The column turns on a robot's vertical axis 1 and carries arm axis 2. Datum: axis 1 at the floor; x forward, z up, mm.

- Reducer 1, below: face z 415, body 370 x 33, twenty M12 on 410.
- Motor 1, upright: x −145, face z 508. Motor 2: axis 2 (x 350, z 815), face y 30. Each 180 square, pilot 180, four M12 on 215.
- Reducer 2: axis 2, face y −138, body 270 x 78, twenty M12 on 298.
- Cable tube's seal, 100 x 10: z 508.
- Arm buffers, M10, 60 long: free ends at radius 202, y −154, 147.5° and −47.5° about axis 2 (from x toward z), 39 kN.
- At z 415: lever pivot M12, x 360; two 32 mm posts (291, ±84), 36 kN.
- Hose post: M8 at (±25, −64, 508).
- Board box: (170, 205, 600), M6 on 110 x 80, one more M6 for the earth screw at (108, 205, 614), 72 mm cable way.
- Gauge holder: M5 at (536, −114, 770) and (530, −114, 755).

Both reducers' inputs run in oil. 400 a year.

Two reducers, two motors and the end stops meet in one body, and their axes must stay true to each other. One casting, milled on all its seats, does that. Ductile iron suits it because the stops strike it with up to 39 kN. At 400 a year, sand casting with cores pays.

The body is a hollow shell that leans forward from axis 1 to axis 2, with side walls of about 15 mm. A 250 mm wide well behind takes motor 1, which is 180 mm square. A cross tunnel takes reducer 2 on one side and motor 2 on the other, with a wall between them; motor 2's flange closes the hole in it.

The pilot bores are 0.08 mm over size, and O-ring recesses at both reducers and both motors keep the oil in. Two of motor 1's screw holes lie outside its O-ring, over the gear chamber. Drilled for a plain tap, 20.3 mm deep before the point, they would end only 1.9 mm above it, which a shifted core can use up. So both motors' holes are drilled 18 mm deep before the point and finished with a bottoming tap; that leaves 4.2 mm there, and 6.2 mm to the oil at motor 2. Two abutments, 50 mm thick, back the arm's buffers. A ledge under the front carries the lever's pivot and the posts.

The part in build123d (millimetres):

```python
"""Column."""

import math
from bisect import bisect
from collections import namedtuple
from functools import cache
from itertools import accumulate
from build123d import *

Holes = namedtuple("Holes", "plane points d depth kind", defaults=["drilled"])
Seat = namedtuple("Seat", "plane d bores cord", defaults=[(), 0])
Groove = namedtuple("Groove", "plane d cord")
Flat = namedtuple("Flat", "plane stroke wide")
Teeth = namedtuple("Teeth", "module count")
Key = namedtuple("Key", "width high length sunk")
Motor = namedtuple("Motor", "side length flange pilot circle screw hole shaft shaft_length key plug")
Reducer = namedtuple("Reducer", "output lip core core_length front flange flange_from flange_to body length pilot input bore case_ring output_ring")
Ring = namedtuple("Ring", "screw points")
Bearing = namedtuple("Bearing", "bore outside width")
Stop = namedtuple("Stop", "radius d long high half lug")
PX, NX, PY, NY, PZ, NZ = (1, 0, 0), (-1, 0, 0), (0, 1, 0), (0, -1, 0), (0, 0, 1), (0, 0, -1)


def facing(normal, x=0, y=0, z=0):
    return Plane((x, y, z), PY if normal[0] else PX, normal)


def polar(radius, angle):
    return radius * math.cos(math.radians(angle)), radius * math.sin(math.radians(angle))


def circle(count, d, phase=0.5):
    return tuple(polar(d / 2, (k + phase) * 360 / count) for k in range(count))


def corners(wide, high):
    return tuple((i * wide / 2, j * high / 2) for i, j in ((1, 1), (-1, 1), (-1, -1), (1, -1)))


def buffer_thread(seat, stop, angle, way):
    """The thread in an abutment's drafted face, for a buffer that a lug of the arm meets just past angle, turning that way."""
    out = Vector(polar(1, angle + way * (stop.half + OVERRUN)))
    back = out.rotate(Axis.Z, -90 * way)
    face = Plane(out * stop.radius - back * stop.long + Vector(0, 0, stop.high), out, back + Vector(0, 0, math.tan(math.radians(STOP_DRAFT))))
    return Holes(Plane(seat.plane.location * face.location), ((0, 0),), BUFFER_STUD, BUFFER_STUD_LONG + 3, "tapped")


def holder_threads(gauge, reach, under):
    """The threads for the gauge holder's screws (under: its pad faces the way of the gauge's plane, else the opposite way)."""
    plane = gauge.offset(-HOLDER_THICK) if under else Plane(gauge.origin, gauge.x_dir, -gauge.z_dir)
    return Holes(plane, ((reach, 0), (reach + HOLDER_PITCH, 0)), 5, 10, "tapped")


SHOULDER_OUT, SHOULDER_UP = 350, 815
RANGE = {1: (-185, 185), 2: (-135, 35), 3: (-120, 158), 4: (-350, 350), 5: (-119, 119), 6: (-350, 350)}
PITCH = {3: 0.5, 4: 0.7, 5: 0.8, 6: 1, 8: 1.25, 10: 1.5, 12: 1.75, 16: 2}
STOCK = 3  # on the machined faces of castings
DRAFT = 2
LEAD_IN = 0.5
DRILL_POINT, JIG_POINT = 140, 118
TAP_RUN_OUT = 3  # pitches
BOTTOM_RUN_OUT = 1.7  # the same for a bottoming tap, in the motors' holes, which end over oil
GLAND = {1.5: (2, 1.15), 2: (2.7, 1.55), 3: (4, 2.3), 4: (5, 3.1)}  # width and depth of the groove that squeezes each cord by 23%
EASY = 0.08  # on pilot bores that are too large for the boring head
BIG_MOTOR = Motor(side=180, length=280, flange=18, pilot=180, circle=215, screw=12, hole=13.5, shaft=32, shaft_length=58, key=Key(10, 8, 45, 5), plug=28)
REDUCER = {
    1: Reducer(330, 3, 330, 118, 370, 440, 55, 85, 370, 118, 160, 116, 84, Ring(12, circle(20, 410)), Ring(16, circle(12, 270))),
    2: Reducer(240, 3, 240, 112, 270, 325, 18, 42, 270, 120, 140, 60, 0, Ring(12, circle(20, 298)), Ring(12, circle(24, 205))),
    3: Reducer(176, 3, 176, 79, 200, 240, 24, 42, 200, 85, 100, 44, 0, Ring(8, circle(24, 220)), Ring(8, circle(30, 156))),
    4: Reducer(140, 14, 100, 64, 140, 160, 38, 48, 120, 70, 62, 46, 26, Ring(5, circle(16, 150)), Ring(5, tuple(polar(63, a) for a in range(-165, 181, 15) if abs(a) != 60))),
    5: Reducer(104, 14, 86, 49, 106, 132, 45, 53, 90, 57, 56, 30, 0, Ring(5, circle(16, 120)), Ring(5, tuple(polar(47, a) for a in range(-105, 106, 15) if abs(a) != 30))),
    6: Reducer(90, 1, 90, 28, 106, 128, 24, 32, 70, 41, 40, 24, 0, Ring(5, circle(12, 116)), Ring(5, circle(12, 76))),
}
MOTOR_PILOT = 3
TUBE_SEAL = Bearing(80, 100, 10)
BUFFER_STUD, BUFFER_STUD_LONG, BUFFER_RING = 10, 15, Bearing(32.2, 56, 25)
SHOULDER_STOP = Stop(radius=202, d=50, long=60, high=16, half=11, lug=46)
OVERRUN, STOP_DRAFT, ABUTMENT_HIGH, ABUTMENT_THICK = 1.5, 1.5, 41, 50
GAUGE_OVER = 20
HOLDER_THICK = 8
HOLDER_PITCH = 16
SHORT_REACH = 48
HOLDER_BOSS = 19
BASE_HIGH = 330
BASE_BACK = -286
BOX_WIDE = 180
BOX_HIGH = 140
BOX_WAY = 72
BOX_FIXING = corners(110, 80)
BOX_EARTH = (-62, -14)
BASE_PAD = facing(NX, BASE_BACK, 0, 160)
BASE_BOX_THREADS = Holes(BASE_PAD, (*BOX_FIXING, BOX_EARTH), 6, 13, "tapped")
COLUMN_FOOT = BASE_HIGH + REDUCER[1].flange_to
COLUMN_FLOOR = 508
JOINT_FACE = -180  # y of the link arm's two joint faces
CASE_FACE = JOINT_FACE + REDUCER[2].flange_to
PINION_TEETH, CENTRE_TEETH = Teeth(2.5, 30), Teeth(2.5, 86)
MOTOR_1_OUT = PINION_TEETH.module * (PINION_TEETH.count + CENTRE_TEETH.count) / 2
COLUMN_ROWS = ((470, -205, 215, -208, 208, 2), (520, -195, 290, -203, 203, 2.1), (580, -120, 385, -182, 182, 2.5), (650, -30, 470, -152, 152, 3.2),
               (730, 45, 522, -134, 134, 4), (815, 100, 538, -130, 130, 4.5), (890, 135, 524, -130, 130, 4.5), (950, 168, 488, -127, 127, 4.2),
               (992, 202, 446, -118, 118, 3.8), (1018, 238, 406, -101, 101, 3.4), (1030, 262, 380, -85, 85, 3.2))
COLUMN_ROOM = ((COLUMN_FLOOR + STOCK + 6, -172, 262, -187, 187, 2.1), (580, -96, 358, -166, 166, 2.5), (650, -8, 450, -136, 136, 3.2), (730, 65, 470, -118, 118, 4),
               (815, 136, 470, -115, 115, 4.5), (890, 166, 446, -115, 115, 4.5), (950, 190, 420, -111, 111, 4.2), (990, 222, 408, -101, 101, 3.8), (1016, 266, 372, -72, 72, 3.2))
WELL_FRONT, WELL_WIDE, WELL_HIGH = 120, 250, 385  # the opening in which motor 1 stands
COLUMN_SEAT = Seat(facing(NZ, z=COLUMN_FOOT), 470, ((REDUCER[1].body + EASY, 37),), 3)
COLUMN_THREADS = Holes(COLUMN_SEAT.plane, REDUCER[1].case_ring.points, 12, 23, "tapped")
MOTOR_1_SEAT = Seat(facing(PZ, -MOTOR_1_OUT, 0, COLUMN_FLOOR), 246, ((BIG_MOTOR.pilot + EASY, 4), (86, 58)))
MOTOR_1_THREADS = Holes(MOTOR_1_SEAT.plane, circle(4, BIG_MOTOR.circle), 12, 15, "tapped")
TUBE_SEAT = Seat(facing(PZ, z=COLUMN_FLOOR), 120, ((TUBE_SEAL.outside, TUBE_SEAL.width), (84, 28)))
POST_FLAT, PLUG_SPOT = Flat(facing(PZ, 0, -70, COLUMN_FLOOR), 52, 63), 18  # toward the well's front wall the floor stays as cast
POST_THREADS = Holes(TUBE_SEAT.plane, ((-25, -64), (25, -64)), 8, 14, "tapped")
SHOULDER_SEAT = Seat(facing(NY, SHOULDER_OUT, CASE_FACE, SHOULDER_UP), 352, ((REDUCER[2].body + EASY, 80),), 3)
SHOULDER_THREADS = Holes(SHOULDER_SEAT.plane, REDUCER[2].case_ring.points, 12, 24, "tapped")
MOTOR_2_FACE = 30
MOTOR_2_SEAT = Seat(facing(PY, SHOULDER_OUT, MOTOR_2_FACE, SHOULDER_UP), 246, ((BIG_MOTOR.pilot + EASY, 4),))
MOTOR_2_THREADS = MOTOR_1_THREADS._replace(plane=MOTOR_2_SEAT.plane)
MOTOR_GROOVES = tuple(Groove(seat.plane.offset(-MOTOR_PILOT), 100, 4) for seat in (MOTOR_1_SEAT, MOTOR_2_SEAT))
COLUMN_BOX_SEAT = Seat(facing(PY, 170, 205, 600), 244, ((BOX_WAY, 20),))
COLUMN_BOX_THREADS = BASE_BOX_THREADS._replace(plane=COLUMN_BOX_SEAT.plane)
SHOULDER_BUFFERS = (buffer_thread(SHOULDER_SEAT, SHOULDER_STOP, -RANGE[2][0], 1), buffer_thread(SHOULDER_SEAT, SHOULDER_STOP, -RANGE[2][1], -1))
TRAIL_OUT = 360
TRAIL_BEARS = 102
TRAIL_WIDE = 20
TRAIL_SWING = 30
LEDGE_OUT, LEDGE_D = 280, 256
TRAIL_THREAD = Holes(facing(NZ, TRAIL_OUT, 0, COLUMN_FOOT), ((0, 0),), 12, 21, "tapped")
TRAIL_BUFFER_AT = Vector(-TRAIL_BEARS, -(TRAIL_WIDE + BUFFER_RING.outside) / 2).rotate(Axis.Z, TRAIL_SWING)
POST_SEATS = tuple(Seat(facing(NZ, TRAIL_OUT + TRAIL_BUFFER_AT.X, side * TRAIL_BUFFER_AT.Y, COLUMN_FOOT), 0, ((32, 34),)) for side in (-1, 1))
COLUMN_EYES = Holes(facing(NY, y=-17), ((-258, 455.5), (345, 496.5), (186, 1003.5)), 22, 36)  # for the crane
COLUMN_LUGS, LUG_OUT = ((-90, 446), (90, 446), (40, 528)), 242  # they hold it on the mill
COLUMN_TOOLING = Holes(facing(PZ, z=468), tuple(p for wide in (166, 194) for high in (446, 470) for p in corners(wide, high)), 6.6, 46)
COLUMN_PLUGS = (Holes(TUBE_SEAT.plane, ((0, 76),), 10, 28, "fine"), Holes(MOTOR_2_SEAT.plane, ((0, 108), (0, -108)), 10, 30, "fine"))
COLUMN_GAUGE = Plane((SHOULDER_OUT + SHOULDER_STOP.radius, JOINT_FACE + SHOULDER_STOP.lug + GAUGE_OVER, SHOULDER_UP), Vector(NZ).rotate(Axis.Y, 20), PY)
COLUMN_HOLDER = holder_threads(COLUMN_GAUGE, SHORT_REACH, False)


def turn(profile, plane=Plane.XY, mode=Mode.ADD, blend=0):
    """Revolves points (diameter, height) about the plane's normal; blend rounds the corners between the two end faces."""
    with BuildSketch(Plane(plane.origin, plane.x_dir, -plane.y_dir)) as half:
        with BuildLine():
            Polyline(*[(d / 2, z) for d, z in profile], close=True)
        make_face()
        if blend:
            fillet([v for v in half.vertices() if any(math.dist((v.X, v.Y), (d / 2, z)) < 0.01 for d, z in profile[2:-2])], blend)
    return revolve(half.sketch.faces(), Axis(plane.origin, plane.z_dir), mode=mode)


def rod(d, low, high, plane=Plane.XY, mode=Mode.ADD, bore=0):
    return turn(((bore, low), (d, low), (d, high), (bore, high)), plane, mode)


def boss(plane, d, long, top=STOCK, mode=Mode.ADD):
    """A drafted boss that ends in a face to be machined."""
    turn(((0, top), (d, top), (d + 2 * (long + top) * math.tan(math.radians(DRAFT)), -long), (0, -long)), plane, mode)


def pad(plane, wide, high, radius, long, top=STOCK, mode=Mode.ADD, draft=DRAFT):
    """The same with a rounded rectangle for its face."""
    with BuildSketch(plane.offset(top)) as face:
        RectangleRounded(wide, high, radius)
    grow = (long + top) * math.tan(math.radians(draft))
    with BuildSketch(plane.offset(-long)) as root:
        RectangleRounded(wide + 2 * grow, high + 2 * grow, radius + grow)
    loft([face.sketch.face(), root.sketch.face()], ruled=True, mode=mode)


def spots(holes, lift=0):
    """The plane of each hole of a set."""
    return [Plane(holes.plane.from_local_coords((x, y, lift)), holes.plane.x_dir, holes.plane.z_dir) for x, y in holes.points]


def pitch(holes):
    return {"tapped": PITCH.get(holes.d), "fine": 1 if holes.d <= 10 else 1.5, "extra fine": 1}.get(holes.kind, 0)


def drill(*sets, point=DRILL_POINT, run_out=TAP_RUN_OUT):
    for holes in sets:
        d, deep = holes.d, holes.depth
        shape = [(0, 0), (d, 0), (d, -deep)]
        if pitch(holes):
            d, deep = d - pitch(holes), deep + run_out * pitch(holes)
            shape += [(d, -holes.depth), (d, -deep)]
        if holes.kind == "reamed" and point != JIG_POINT:
            d, deep = d - 0.2, deep + 1
            shape += [(d, -holes.depth), (d, -deep)]
        bit = turn([*shape, (0, -deep - d / 2 / math.tan(math.radians(point / 2)))], mode=Mode.PRIVATE).solid()
        add([bit.moved(at.location) for at in spots(holes)], mode=Mode.SUBTRACT)


def spot_face(holes, d, high=2 * STOCK):
    """A flat seat or counterbore over each hole."""
    add([Solid.make_cylinder(d / 2, high, at) for at in spots(holes)], mode=Mode.SUBTRACT)


def machine(*seats):
    for seat in seats:
        shape, level = [(0, 2 * STOCK), (seat.d, 2 * STOCK), (seat.d, 0)] if seat.d else [(0, 0)], 0
        if seat.cord:
            d, deep = recess(seat)
            shape, level = shape + [(d, 0), (d, -deep)], -deep
        for k, (d, deep) in enumerate(seat.bores):
            shape += [(d, level)] if k else [(d + 2 * LEAD_IN, level), (d, level - LEAD_IN)]
            shape, level = shape + [(d, -deep)], -deep
        turn([*shape, (0, level)], seat.plane, Mode.SUBTRACT)


def mouth(seat):
    return Groove(seat.plane, round(seat.bores[0][0]), seat.cord)


def recess(seat):
    """Diameter and depth of the step that takes a seat's O-ring."""
    wide, deep = GLAND[seat.cord]
    return mouth(seat).d + 2 * wide, deep


def groove(*grooves):
    for plane, d, cord in grooves:
        wide, deep = GLAND[cord]
        rod(d + 2 * wide, -deep, 0, plane, Mode.SUBTRACT, d)


def skim(plane, x0, y0, x1, y1, high=2 * STOCK):
    """Faces off what stands over a rectangle of the plane."""
    add(Solid.make_box(x1 - x0, y1 - y0, high, plane.shift_origin(plane.from_local_coords((x0, y0)))), mode=Mode.SUBTRACT)


def flatten(flat):
    with BuildSketch(flat.plane) as stroke:
        SlotCenterToCenter(flat.stroke, flat.wide)
    extrude(stroke.sketch, 2 * STOCK, mode=Mode.SUBTRACT)


def block(plane, outline, long):
    """A lug or abutment with that outline on the plane, which widens toward its root."""
    with BuildSketch(plane) as top:
        Polygon(*outline, align=None)
    with BuildSketch(plane.offset(-long)) as root:
        Polygon(*outline, align=None)
        offset(amount=long * math.tan(math.radians(STOP_DRAFT)), kind=Kind.INTERSECTION)
    loft([top.sketch.face(), root.sketch.face()], ruled=True)


def abutment(seat, stop, *faces):
    """Cast from the parting up, between two faces: each is a buffer's thread, and how far behind it the face lies."""
    top, draft, outline = seat.plane.offset(ABUTMENT_HIGH), math.radians(STOP_DRAFT), []
    for (thread, behind), way in zip(faces, (1, -1)):
        behind += (ABUTMENT_HIGH - stop.high) * math.tan(draft) / math.cos(draft)
        outline += [tuple(top.to_local_coords(thread.plane.from_local_coords((side * way * stop.d / 2, 0, -behind))))[:2] for side in (-1, 1)]
    block(top, outline, ABUTMENT_HIGH - CASE_FACE)


def holder_pad(threads):
    """Two bosses for the gauge holder, on a pad that rises from the parting."""
    first, second = spots(threads, -5)
    pad(first.shift_origin((first.origin + second.origin) / 2), 44, 42, 10, -first.origin.Y, top=0)
    for at in spots(threads):
        boss(at, HOLDER_BOSS, 8)


def section(along, at, low, high, near, far, fullness, parting):
    """A closed outline across "x" or "z": low to high on the other of the two, near to far on y, drafted from the parting."""
    middle, half, halves = (low + high) / 2, (high - low) / 2, []
    point = (lambda u, y, w=at: Vector(w, y, u)) if along == "x" else (lambda u, y, w=at: Vector(u, y, w))
    for depth in (far - parting, near - parting):
        lean = abs(depth) * math.tan(math.radians(1.5))
        turns = [k * math.pi / 400 for k in range(401)]
        rise = [math.sin(t) ** (2 / fullness) if 0 < k < 400 else 0 for k, t in enumerate(turns)]
        fine = [point(middle + (half - lean * r) * math.copysign(abs(math.cos(t)) ** (2 / fullness), math.cos(t)), parting + depth * r) for t, r in zip(turns, rise)]
        run = [0, *accumulate((b - a).length for a, b in zip(fine, fine[1:]))]
        marks = [(bisect(run, run[-1] * k / 14) - 1, run[-1] * k / 14) for k in range(1, 14)]
        points = [fine[0], *(fine[i] + (fine[i + 1] - fine[i]) * ((s - run[i]) / (run[i + 1] - run[i])) for i, s in marks), fine[-1]]
        ways = [point(-lean, way * depth, 0).normalized() * (run[-1] / 14) for way in (1, -1)]
        halves.append(Edge.make_spline(points, ways, parameters=list(range(15)), scale=False))
    return Wire(halves)


def sculpt(rows, along="x", parting=0, ruled=False):
    """A smooth body through rows of sections."""
    add(Solid.make_loft([section(along, *row, parting) for row in rows], ruled))


@cache
def column_form():
    foot, floor = COLUMN_FOOT - STOCK / 2, COLUMN_FLOOR + STOCK
    with BuildPart() as form:
        sculpt(COLUMN_ROWS, "z")
        turn(((0, foot), (452, foot), (452, 470), (424, 500), (0, 505)))
        with BuildSketch(facing(PZ, -MOTOR_1_OUT, 0, foot)) as table:  # table of motor 1
            Polygon((-96, -98), (96, -98), (96, 98), (-96, 98), (-100, 0), align=None)
            fillet(table.vertices().filter_by(lambda v: abs(v.Y) > 1), 20)
        extrude(amount=floor - foot)
        turn(((0, foot), (LEDGE_D, foot), (LEDGE_D, foot + 40), (LEDGE_D - 12, foot + 44), (0, foot + 48)), facing(PZ, LEDGE_OUT))  # ledge of the lever and its posts
        with BuildSketch(facing(PZ, 270, 0, foot + 10)):  # its rib
            Ellipse(90, 16)
        with BuildSketch(facing(PZ, 300, 0, 610)):
            Ellipse(90, 14)
        loft()
        boss(SHOULDER_SEAT.plane, 340, 100)
        boss(facing(PY, SHOULDER_OUT, 132, SHOULDER_UP), 330, 100)
        abutment(SHOULDER_SEAT, SHOULDER_STOP, (SHOULDER_BUFFERS[0], 0), (SHOULDER_BUFFERS[0], ABUTMENT_THICK))
        abutment(SHOULDER_SEAT, SHOULDER_STOP, (SHOULDER_BUFFERS[1], ABUTMENT_THICK), (SHOULDER_BUFFERS[1], 0))
        holder_pad(COLUMN_HOLDER)
        for x, z in COLUMN_EYES.points[::2]:
            turn(((0, -11), (56, -11), (60, 0), (56, 11), (0, 11)), facing(PY, x + 12, 0, z - 3.5))
        for x, z in COLUMN_LUGS:
            for side in (1, -1):
                pad(facing(PY if side > 0 else NY, x, side * LUG_OUT, z), 38, 30, 6, 100, top=0)
        pad(COLUMN_BOX_SEAT.plane, BOX_WIDE - 30, BOX_HIGH - 24, 20, 150)
    return form.part


@cache
def column_core():
    shoulder = facing(PY, SHOULDER_OUT, 0, SHOULDER_UP)
    with BuildPart() as core:
        sculpt(COLUMN_ROOM, "z", ruled=True)
        turn(((0, -150), (336, -150), (336, -102), (304, -86), (304, 0), (326, 20), (326, 150), (0, 150)), shoulder, Mode.SUBTRACT)  # wall of the tunnel
        with BuildSketch(facing(PZ, WELL_FRONT - 200, 0, COLUMN_FLOOR + STOCK)):
            RectangleRounded(400, WELL_WIDE, 80)
        extrude(amount=WELL_HIGH)
        rod(BOX_WAY - 2 * STOCK, -110, 50, COLUMN_BOX_SEAT.plane)
        bore = REDUCER[2].body - 2 * STOCK
        turn(((0, -200), (bore - 4, -200), (bore, -141), (bore, 4), (64, 4), (64, MOTOR_2_FACE + STOCK), (286, MOTOR_2_FACE + STOCK), (298, 135), (294, 195), (0, 195)), shoulder, blend=5)
        turn(((0, -54), (20, -54), (230, -54), (230, 3), (20, 3), (0, 3)), facing(PY, SHOULDER_OUT + 42, 0, SHOULDER_UP + 14), blend=12)  # oil pocket
        bore = REDUCER[1].body - 2 * STOCK
        turn(((0, 350), (bore, 350), (bore, 450), (330, 456), (320, 484), (78, 484), (78, 530), (0, 530)), blend=4)  # gear chamber
    return core.part


with BuildPart() as column:
    add(column_form())
    add(column_core(), mode=Mode.SUBTRACT)
    skim(COLUMN_SEAT.plane, -260, -240, 420, 240)
    machine(COLUMN_SEAT, MOTOR_1_SEAT, TUBE_SEAT, SHOULDER_SEAT, MOTOR_2_SEAT, COLUMN_BOX_SEAT, *POST_SEATS)
    groove(*MOTOR_GROOVES)
    rod(SHOULDER_SEAT.d, 1, 20, SHOULDER_SEAT.plane, Mode.SUBTRACT)
    spot_face(COLUMN_HOLDER, HOLDER_BOSS + 3)
    spot_face(COLUMN_PLUGS[0], PLUG_SPOT)
    flatten(POST_FLAT)
    drill(COLUMN_THREADS, POST_THREADS, SHOULDER_THREADS, COLUMN_BOX_THREADS)
    drill(MOTOR_1_THREADS, MOTOR_2_THREADS, run_out=BOTTOM_RUN_OUT)
    drill(TRAIL_THREAD, *COLUMN_PLUGS, COLUMN_HOLDER)
    drill(COLUMN_TOOLING, COLUMN_EYES, *SHOULDER_BUFFERS, point=JIG_POINT)

result = column.part
```
